Design the front half of a curtain robot's centre body, 100,000 a year, for dry rooms. Measured forward from the joint with the rear half, up from the base and sideways from the middle: the face lies at 25 mm and the flat sides at ±21.6. A 6 × 10 × 3 ball bearing sits at 15.9 to 18.9, height 96.5, and takes up to 33 N from a 27 mm wheel that ends at 15.1, with its magnets, and stands 3 mm out of the top. A battery carrier is clamped between the halves at (±16.1, 88.5) and (±9, 6.8), with its front at 7; round each screw a collar, 4.4 mm wide inside and 6.3 outside, reaches on to 8.4. The face shows a 9.2 mm sensor ring at height 74, an 8 mm button at 58, a 2.2 mm lamp at 49.5, a reset pinhole at 38 and a USB-C socket at 22. On each side, lugs of 5 × 5.8 mm enter 4.4 mm deep at 13.7, heights 23.5 and 80.4, and a 7 mm wide catch hooks behind the wall at 18.1, height 53.5, and moves 1.5 mm toward the joint to let go. The side module that bears them also has an opening at 5.6 to 11, height 80.4 and 3.8 mm high, which stays open into this body.

The shell is seen, carries a bearing and takes catches, so it is moulded in PC-ABS, which is tough and has a good surface. The front wall is 1.8 mm thick and the flat side walls 2 mm. A slide on each side forms their windows.

The bearing's seat is 9.94 mm across, a light press on the outer ring, in a tube with about 1.2 mm of wall. Its shoulder touches only that ring.

Four bosses reach back to the carrier's front and take 2 mm thread-forming screws; ribs tie them to the nearest wall. Along the joint, 0.95 mm lips on the side walls keep the halves in line, and four barbed tabs at heights 38 and 68 hold the long sides shut between the screws.

Ring, button and lamp get flat seats inside the face, where the wall is 2.4 mm, so their flanges can't come out forwards. The USB opening flares outward to guide the plug.

CAD program (build123d, mm):

```python
"""Front shell. x is 0 at the joint and runs to the back, so what the brief measures forward lies at -x; z is up from the base."""

from functools import cache
from math import cos, radians, sin, tan
from build123d import *

MID = 53.5  # height of the body's middle
SEAM = 21.6  # the centre body's side
WALL = 1.8
DRAFT = 0.6
CENTRE_ROWS = [
    (0, 25.0, 53.5, 53.5, 0.82, 0.60),
    (8, 24.7, 53.3, 53.3, 0.82, 0.59),
    (15, 23.9, 52.3, 52.3, 0.81, 0.56),
    (SEAM, 22.6, 50.0, 50.0, 0.79, 0.52),
]
FRONT = -CENTRE_ROWS[0][1]
SENSOR_Z = 74
SENSOR_D = 9.2
BUTTON_Z, BUTTON_D = 58, 8
LAMP_Z, LAMP_D = 49.5, 2.2
RESET_Z, RESET_D = 38, 2.6
USB_Z = 22
USB_SHELL = (8.94, 3.26)  # USB Type-C receptacle
PAD_X = -22.6  # flat seats inside the front wall
SIDE_WALL = 2.0
SIDE_IN = SEAM - SIDE_WALL
LIP, LIP_HEIGHT, LIP_SPAN = 0.95, 1.5, (12, 95)  # step joint of the side walls
SNAP_ZS, SNAP_WIDTH, SNAP_LENGTH, SNAP_CATCH, SNAP_BARB = (38, 68), 6, 9.5, 7, 0.55
CASE_SCREWS = [(y * side, z) for y, z in ((16.1, 88.5), (9, 6.8)) for side in (1, -1)]
BOSS_D = 4.2
PILOT_D = 1.6
RIB = 1.1
WHEEL_Z = 96.5
WINDOW_D = 28
WINDOW_FRONT = -15.5
WINDOW_FLANK = 55
BEARING, BEARING_X = (6, 10, 3), -18.9  # MR106ZZ
BEARING_BACK = BEARING_X + BEARING[2]
BOX_FRONT = -7
PORT_X = (5.6, 11)
PORT_Z = 80.4
LUG_X = 13.7
LUG_SIZE = (5, 5.8)
LUG_ZS = (PORT_Z, 23.5)  # unevenly about the catches, so that a module can't go on upside down
RELEASE_TRAVEL = 1.5
CATCH_X = (16.4, 18.1)
CATCH_WIDTH = 7
BARB_RAMP = 20
SIDES = (1, -1)
SUNK = (Align.CENTER, Align.CENTER, Align.MAX)


def across(x):
    """The plane at x, facing the back; a sketch on it has y and z."""
    return Plane.YZ.offset(x)


def out(y):
    """The plane at Y = -y, which always faces -Y; a sketch on it has x and z."""
    return Plane.XZ.offset(y)


def level(z):
    return Plane.XY.offset(z)


def span(us, vs, radius=0, mode=Mode.ADD):
    """A rectangle between two pairs of coordinates, in the open sketch."""
    with Locations((sum(us) / 2, sum(vs) / 2)):
        size = abs(us[1] - us[0]), abs(vs[1] - vs[0])
        RectangleRounded(*size, radius, mode=mode) if radius else Rectangle(*size, mode=mode)


def about(middle, size):
    return middle - size / 2, middle + size / 2


def hand(side, values):
    return [side * v for v in values]


def polygon(points, mode=Mode.ADD):
    """A polygon through the points, in the open sketch, whichever way round they run."""
    twice_area = sum(a[0] * b[1] - a[1] * b[0] for a, b in zip(points, points[1:] + points[:1]))
    Polygon(*(points if twice_area > 0 else points[::-1]), align=None, mode=mode)


def cored_hole(mouth_d, depth):
    """A hole with draft, at the open part's locations."""
    Cone(mouth_d / 2 - depth * tan(radians(DRAFT)), mouth_d / 2, depth, align=SUNK, mode=Mode.SUBTRACT)


def pilot_hole(depth):
    """For a thread-forming screw, with a lead-in."""
    cored_hole(PILOT_D + 0.1, depth)
    Cone(PILOT_D / 2, 1.1, 0.5, align=SUNK, mode=Mode.SUBTRACT)


def symmetric(points):
    return points + [(-u, v) for u, v in reversed(points)]


def half_outline(depth, up, down, front, top, lean=0):
    """Control points of the skin's outline from its crown round to its foot, as x and z."""
    upper = [(0, up), (top * depth, up - lean * top * depth), (depth, up - lean * depth), (depth, front * up)]
    lower = [(0, down), (top * depth, down - lean * top * depth), (depth, down - lean * depth), (depth, front * down)]
    return [(x, MID + z) for x, z in upper] + [(x, MID - z) for x, z in reversed(lower)]


def quartic(points):
    joints = [k for k in range(1, (len(points) - 2) // 3) for _ in range(3)]
    return Edge.make_bspline(points, [0] * 5 + joints + [joints[-1] + 1] * 5, 4)


@cache
def centre_body(inset=0.0):
    """The rear half of the centre body; with an inset, the room in it, which reaches 1 past the joint."""
    past, sections = 1 if inset else 0, []
    for y, depth, up, down, front, top in [(-y, *rest) for y, *rest in CENTRE_ROWS[:0:-1]] + CENTRE_ROWS:
        points = [(x - past, y, z) for x, z in half_outline(depth - inset + past, up - inset, down - inset, front, top, tan(radians(1)))]
        sections.append(Wire([quartic(points), Edge.make_line(points[-1], points[0])]))
    return Solid.make_loft(sections)


def centre_room():
    """The room in a rear half between its side walls."""
    with BuildPart() as room:
        with BuildSketch(across(-1)):
            span(about(0, 2 * SIDE_IN), (-5, 115))
        extrude(amount=30, taper=DRAFT)
        add(centre_body(WALL), mode=Mode.INTERSECT)
    return room.part


def side_windows(way):
    """What the modules' lugs and catches pass through, in the half toward way."""
    edge, half = CATCH_X[1] + 0.1, CATCH_WIDTH / 2 + 0.3
    with BuildPart() as windows:
        for side in SIDES:
            with BuildSketch(out(side * (SEAM + 1))):
                inner, outer = about(LUG_X, LUG_SIZE[0] + 0.3)
                for z, start in zip(LUG_ZS, (PORT_X[0] - 0.4, inner)):
                    span(hand(way, (start, outer)), about(z, LUG_SIZE[1] + 0.3), 0.6)
            extrude(amount=-side * (SIDE_WALL + 1.6))
            # the catch's window, with a lead-in as steep as its barb
            with BuildSketch(level(MID)):
                back, knee, inside = CATCH_X[0] - RELEASE_TRAVEL - 0.3, SEAM - 1.5, SIDE_IN - 0.6
                corners = [(back, inside), (edge, inside), (edge, knee), (edge + (SEAM + 1 - knee) * tan(radians(BARB_RAMP)), SEAM + 1), (back, SEAM + 1)]
                polygon([(way * x, -side * y) for x, y in corners])
            extrude(amount=half, both=True)
    return windows.part


def wheel_window(end):
    """The opening that the wheel stands out of, from the joint to its end. Its flanks are flat where they pass the skin, for the mould to shut on."""
    way, r, flank = 1 if end > 0 else -1, WINDOW_D / 2 + 0.1, radians(WINDOW_FLANK)
    with BuildPart() as window:
        with BuildSketch(across(-way * 0.5)):
            with BuildLine():
                foot, crown = (r * sin(flank), WHEEL_Z + r * cos(flank)), (r * tan(flank / 2), WHEEL_Z + r)
                Polyline(symmetric([foot, crown]))
                ThreePointArc(foot, (0, WHEEL_Z - r), (-foot[0], foot[1]))
            make_face()
        extrude(amount=end + way * 0.5, taper=DRAFT)
    return window.part


with BuildPart() as room:
    add(mirror(centre_room(), Plane.YZ, mode=Mode.PRIVATE))
    # screw bosses, tied to the nearest wall
    with BuildSketch(across(FRONT)):
        with Locations(*CASE_SCREWS):
            Circle(BOSS_D / 2 + 0.19)
    extrude(amount=BOX_FRONT - FRONT, taper=DRAFT, mode=Mode.SUBTRACT)
    with BuildSketch(across(FRONT)):
        for y, z in CASE_SCREWS:
            span((y, y * 1.3), about(z, RIB + 0.3)) if z > MID else span(about(y, RIB + 0.3), (0, z))
    extrude(amount=BOX_FRONT - 2 - FRONT, taper=DRAFT, mode=Mode.SUBTRACT)
    # bearing boss
    with BuildSketch(across(FRONT)):
        with Locations((0, WHEEL_Z)):
            Circle(BEARING[1] / 2 + 1.3)
            Circle(BEARING[1] / 2 - 0.5, mode=Mode.SUBTRACT)
    extrude(amount=BEARING_BACK + 0.2 - FRONT, taper=1, mode=Mode.SUBTRACT)
    # seats for the flanges of ring, cap and light pipe
    with BuildSketch(across(FRONT)):
        for z, d in ((SENSOR_Z, SENSOR_D), (BUTTON_Z, BUTTON_D), (LAMP_Z, LAMP_D)):
            with Locations((0, z)):
                Circle(d / 2 + 1.2)
    extrude(amount=PAD_X - FRONT, mode=Mode.SUBTRACT)
with BuildPart() as shell:
    add(mirror(centre_body(), Plane.YZ, mode=Mode.PRIVATE))
    add(room.part, mode=Mode.SUBTRACT)
    add(wheel_window(WINDOW_FRONT), mode=Mode.SUBTRACT)
    add(side_windows(-1), mode=Mode.SUBTRACT)
    # lips and snap tabs on the side walls
    for side in SIDES:
        with BuildSketch(across(0)):
            span(hand(side, (SIDE_IN, SIDE_IN + LIP)), LIP_SPAN)
        extrude(amount=LIP_HEIGHT)
        for z in SNAP_ZS:
            with BuildSketch(level(z)):
                inner, outer = side * SIDE_IN, side * (SIDE_IN + LIP)
                barb = outer + side * SNAP_BARB
                polygon([(0, inner), (LIP_HEIGHT, inner), (SNAP_LENGTH, inner + side * 0.06), (SNAP_LENGTH, outer - side * 0.1),
                         (SNAP_CATCH + 0.6, barb), (SNAP_CATCH, barb), (SNAP_CATCH, outer), (0, outer)])
            extrude(amount=SNAP_WIDTH / 2, both=True)
    # pilot holes
    for y, z in CASE_SCREWS:
        with Locations(across(BOX_FRONT) * Pos(y, z)):
            pilot_hole(13.6 if z > MID else 11)
    # bearing seat, with a relief behind the inner ring
    with BuildSketch(level(WHEEL_Z)):
        mouth, seat = BEARING_BACK + 0.2, BEARING[1] / 2 - 0.03
        polygon([(BEARING_X - 0.3, 0), (BEARING_X - 0.3, seat - 1), (BEARING_X, seat - 0.7), (BEARING_X, seat), (mouth - 0.4, seat), (mouth, seat + 0.3), (mouth, 0)])
    revolve(axis=Axis((0, 0, WHEEL_Z), (1, 0, 0)), mode=Mode.SUBTRACT)
    # holes in the front, with eased rims
    for z, d in ((SENSOR_Z, SENSOR_D + 0.2), (BUTTON_Z, BUTTON_D + 0.3), (LAMP_Z, LAMP_D + 0.2), (RESET_Z, RESET_D)):
        with BuildSketch(level(z)):
            polygon([(FRONT - 0.5, 0), (FRONT - 0.5, d / 2 + 0.7), (FRONT + 0.45, d / 2), (PAD_X + 0.5, d / 2), (PAD_X + 0.5, 0)])
        revolve(axis=Axis((0, 0, z), (1, 0, 0)), mode=Mode.SUBTRACT)
    for x, grow in ((FRONT - 0.3, 1.9), (FRONT + 0.9, 0.6), (PAD_X + 1, 0.6)):
        with BuildSketch(across(x)):
            with Locations((0, USB_Z)):
                SlotOverall(USB_SHELL[0] + grow, USB_SHELL[1] + grow)
    loft(ruled=True, mode=Mode.SUBTRACT)

result = shell.part
```
